Running in a hard-anodised 14 H7 aluminium cylinder at 5 to 60 °C in damp air, this piston takes up to 123 N from 8 bar and pushes a steel wedge down through 7.4 mm. Below the stop face it rests on, a return spring of 11.4 mm inside diameter bears at 4.4 mm, and the wedge's 8.96 mm shoulder at 5.2 mm, with a knurled spigot 5.18 mm across and 3.9 mm long above it; the stop face has a recess 9 mm wide and 2.5 mm deep. It also carries a 14 × 10 × 2 mm cup seal and a 5 × 2 mm magnet that an outside switch must read, and 2,000 a year are required.

Acetal runs well on anodising and doesn't shield the magnet, so the piston can be its own bearing. I turn it from bar. The lands are 13.85 mm across: heating from 20 to 60 °C uses about 0.05 mm of the 0.15 mm play, and the rest covers damp and the swelling over the pressed spigot.

Magnet and spigot share one blind socket, 5.1 mm across and 6 mm deep. That is deeper than the 5.2 mm between stop face and shoulder, so a crown 8 mm across rises 2.2 mm into the recess and leaves 1.4 mm over the magnet. The spigot ends 0.1 mm short of it, and the thrust goes through the wedge's shoulder instead.

The seal sits in a 2.3 mm groove with a land on either side. An 11 mm pilot below the spring's face centres the spring.

The model, in build123d:

```python
"""Piston. z = 0 is the face that rests against the stop face; the crown points up."""

import math
from build123d import *

EDGE = 0.3  # broken edges and lead-ins
BORE_D = 14  # H7 once anodised
PISTON_D = BORE_D - 0.15  # h8, acetal: its lands are its wear bands, with room to swell over the spigot and to grow with heat and damp
PISTON_L = 4.4
PISTON_LAND = 1  # over the groove
CROWN_D = 8
CROWN_H = 2.2
CUP_BORE = 10
CUP_GROOVE_W = 2.3
PILOT_D = 11  # centres the return spring
PILOT_L = 0.8
MAGNET_D = 5  # about 6 mT in the outside switch's groove, with side lobes under half of the switch's 2.8 mT
SOCKET_D = MAGNET_D + 0.1  # takes the magnet, and after it the wedge's spigot
SOCKET_DEPTH = 6
SOCKET_LEAD = 0.4  # clears the spigot's root
UP = (Align.CENTER, Align.CENTER, Align.MIN)
DOWN = (Align.CENTER, Align.CENTER, Align.MAX)


def lead_in(d, size=EDGE, angle=45):
    """The chamfer at a hole's mouth, to subtract: the face is z = 0, the hole runs down."""
    r = d / 2 + size * math.tan(math.radians(angle))
    return Solid.make_cone(r, d / 2, size, Plane((0, 0, 0), z_dir=(0, 0, -1)))


with BuildPart() as piston:
    Cylinder(PISTON_D / 2, PISTON_L, align=DOWN)
    chamfer(piston.edges().filter_by(GeomType.CIRCLE), EDGE)
    Cylinder(PILOT_D / 2, PISTON_L + PILOT_L, align=DOWN)
    chamfer(piston.edges().group_by(Axis.Z)[0], EDGE)
    Cylinder(CROWN_D / 2, CROWN_H, align=UP)
    chamfer(piston.edges().group_by(Axis.Z)[-1], EDGE)

    # groove for the cup seal
    with BuildSketch(Plane.XY.offset(-PISTON_LAND)):
        Circle(PISTON_D / 2)
        Circle(CUP_BORE / 2, mode=Mode.SUBTRACT)
    extrude(amount=-CUP_GROOVE_W, mode=Mode.SUBTRACT)

    # blind socket for the magnet and the wedge's spigot
    with Locations((-Plane.XY).offset(PISTON_L + PILOT_L)):
        Cylinder(SOCKET_D / 2, SOCKET_DEPTH, align=DOWN, mode=Mode.SUBTRACT)
        add(lead_in(SOCKET_D, SOCKET_LEAD), mode=Mode.SUBTRACT)

result = piston.part
```
